One of these lies on each end of a stator stack and carries the coils round the end; 60,000 a year. Datum: stack face and motor axis.

Twelve teeth, 6.6 wide, the first at 0°, run out from a 55 mm bore. Slots span 28.7 to 36.6 from the axis; their film liners, 0.25 thick, stand 3 out of the stack and have lips that cover the tooth tips. The face has 1.7 mm holes, 37.8 out, every 60° from 90°. Each coil, 42 turns of 0.63 mm wire, lies between 30 and 35.3 and is pulled tight by a needle. Then a wedge, 7.4 wide and 0.8 thick, is pushed along each slot just behind the lips, 29 to 29.8 from the axis, and resin bonds liners, coils and insulators to the stack. Keep 3 mm from wire to bare metal.

At one end a board, 76 across and 1.6 thick, sits 10 above the stack, with 2.2 mm notches 36.9 out at 90, 210 and 330°. It takes 24 wire pins, 1 × 8, which stand 28.7 out, 2.1 either side of each tooth's middle.

Room: 54.5 inside, 78 outside, 13 high, but 16 at the notches and, at the end without a board, at 30, 150 and 270°. Class 130, 400 V.

Wire tension, solder heat and 400 V call for a stiff, flame-retardant plastic: PBT with 30 % glass, injection moulded.

Over each tooth lies a saddle 4.5 mm high with 1.5 mm radii, so the wire bends gently and stays clear of the steel. It is hollow underneath, with 1.5 mm sides and roof, and 1.2 mm at the bore end. On the bore side an 8 mm cheek stops the coil. Its wings begin 3 mm up and stop the slot liners from creeping out. Two holes of 0.96 mm in each cheek grip the 1 mm pins 3 mm deep.

An outer wall, 77.2 mm across and 10 mm high, joins the teeth and carries the board's edge. Three posts run on to 14.6 mm. The pins end at 13 mm, so the posts find the board's notches first.

Three 1.5 mm pegs enter three of the stack's six holes. The same moulding therefore fits both ends, turned by 60° at the one without a board, so that its posts stand where the room is 16 high.

The part in build123d (millimetres):

```python
"""End insulator. Lies on the stack's end at z = 0: a saddle and a cheek for each coil, a wall and posts that carry the board, and pegs into the stack."""

import math
from build123d import *

LEAD_IN = 0.6
SLOTS = 12
STATOR_BORE = 55
TOOTH_W = 6.6
SLOT_FRONT = 28.7
PEG_R = 37.8
PEG_D = 1.5
PEG_L = 3
PEG_COUNT = 3
POST_R, POST_D, POST_LEAD = 36.9, 2.4, 3  # the posts find the board before the pins do
LINER_T, LINER_PLAY, LINER_OVERHANG = 0.25, 0.04, 3  # the resin fills the play
LINING = LINER_T + LINER_PLAY
INSULATOR_D, INSULATOR_H, INSULATOR_WALL, INSULATOR_DRAFT = 77.2, 10, 1.5, 1
SADDLE_R, CHEEK_W, CHEEK_H = 1.5, 11.6, 8
SADDLE_H = LINER_OVERHANG + SADDLE_R
COIL_FROM = 30
COIL_TO = 35.3
TERMINAL_AT = (28.7, 2.1)
TERMINAL_D = 1
TERMINAL_SEAT = 3
BOARD_T = 1.6


def tan(degrees):
    return math.tan(math.radians(degrees))


def polar(radius, degrees):
    return radius * math.cos(math.radians(degrees)), radius * math.sin(math.radians(degrees))


def turn(point, degrees):
    c, s = polar(1, degrees)
    return point[0] * c - point[1] * s, point[0] * s + point[1] * c


def pattern(point, count=4):
    return [turn(point, k * 360 / count) for k in range(count)]


PEGS, POSTS = pattern((0, PEG_R), PEG_COUNT), pattern((0, POST_R), PEG_COUNT)
HALF_SLOT = 180 / SLOTS
TOOTH_TERMINALS = [(TERMINAL_AT[0], side * TERMINAL_AT[1]) for side in (-1, 1)]


def half_section(points):
    """A closed (radius, z) outline, to be revolved about Z."""
    with BuildSketch(Plane.XZ) as section:
        Polygon(*points, align=None)
    return section.sketch


def frustum(d, z, height, draft, tip_r=0.0):
    """A round boss or core pin that is d across at z and narrows toward z + height."""
    with BuildPart() as pin:
        revolve(half_section([(0, z), (d / 2, z), (d / 2 - abs(height) * tan(draft), z + height), (0, z + height)]), Axis.Z)
        if tip_r:
            fillet(pin.edges().group_by(Axis.Z)[-(height > 0)], tip_r)
    return pin.part


def drafted(outline, z, height, draft, tip_r=0.0):
    """A flat outline raised from z by height (downward if negative), narrowing by the draft; tip_r rounds the narrow end."""
    with BuildPart() as prism:
        for face in outline.faces():
            narrow = Face(face.outer_wire().offset_2d(-abs(height) * tan(draft), Kind.INTERSECTION))
            loft([face.moved(Pos(0, 0, z)), narrow.moved(Pos(0, 0, z + height))], ruled=True)
        if tip_r:
            fillet(prism.edges().group_by(Axis.Z)[-(height > 0)], tip_r)
    return prism.part


def cheek_outline(inset):
    """Its middle stops the coil and holds the terminal pins; its wings stop the liners' lips, and let the wedges pass."""
    lip = (SLOT_FRONT + LINING - 0.05 - inset) / math.cos(math.radians(HALF_SLOT))
    root, tip = TOOTH_W / 2 - 0.1 - inset, CHEEK_W / 2 - inset
    side = [(COIL_FROM - inset, root), *[(lip - v * tan(HALF_SLOT), v) for v in (root, tip)], (STATOR_BORE / 4, tip)]
    with BuildSketch() as cheek:
        Polygon(*[(u, -v) for u, v in side[::-1]], *side, align=None)
        Circle(STATOR_BORE / 2 + inset, mode=Mode.SUBTRACT)
    return cheek.sketch


wall_r, lean = INSULATOR_D / 2 - INSULATOR_WALL, INSULATOR_H * tan(INSULATOR_DRAFT)
with BuildSketch() as hollow:
    with Locations(((COIL_FROM + COIL_TO) / 2 - 0.5, 0)):
        RectangleRounded(COIL_TO - COIL_FROM + 1, TOOTH_W - 2 * INSULATOR_WALL, 0.8)
with BuildPart() as tooth:
    with BuildSketch(Plane.YZ.offset(STATOR_BORE / 2 + 0.3)) as saddle:
        Rectangle(TOOTH_W, SADDLE_H, align=(Align.CENTER, Align.MIN))
        fillet(saddle.vertices().group_by(Axis.Y)[-1], SADDLE_R)
    extrude(amount=wall_r - STATOR_BORE / 2)
    loft([cheek_outline((z - LINER_OVERHANG) * tan(INSULATOR_DRAFT)).moved(Pos(0, 0, z)) for z in (LINER_OVERHANG, CHEEK_H)], ruled=True)
    add(drafted(hollow.sketch, 0, SADDLE_H - INSULATOR_WALL, 2), mode=Mode.SUBTRACT)
    with Locations(*[(*at, CHEEK_H) for at in TOOTH_TERMINALS]):
        Hole(TERMINAL_D / 2 - 0.02, TERMINAL_SEAT)
with BuildPart() as insulator:
    revolve(half_section([(wall_r, 0), (INSULATOR_D / 2, 0), (INSULATOR_D / 2 - lean, INSULATOR_H), (wall_r + lean, INSULATOR_H)]), Axis.Z)
    with PolarLocations(0, SLOTS):
        add(tooth.part)
    with Locations(*PEGS):
        add(frustum(PEG_D, 0, -PEG_L, 1))
    with Locations(*POSTS):
        add(frustum(POST_D, 0, INSULATOR_H + BOARD_T + POST_LEAD, INSULATOR_DRAFT, LEAD_IN))

result = insulator.part
```
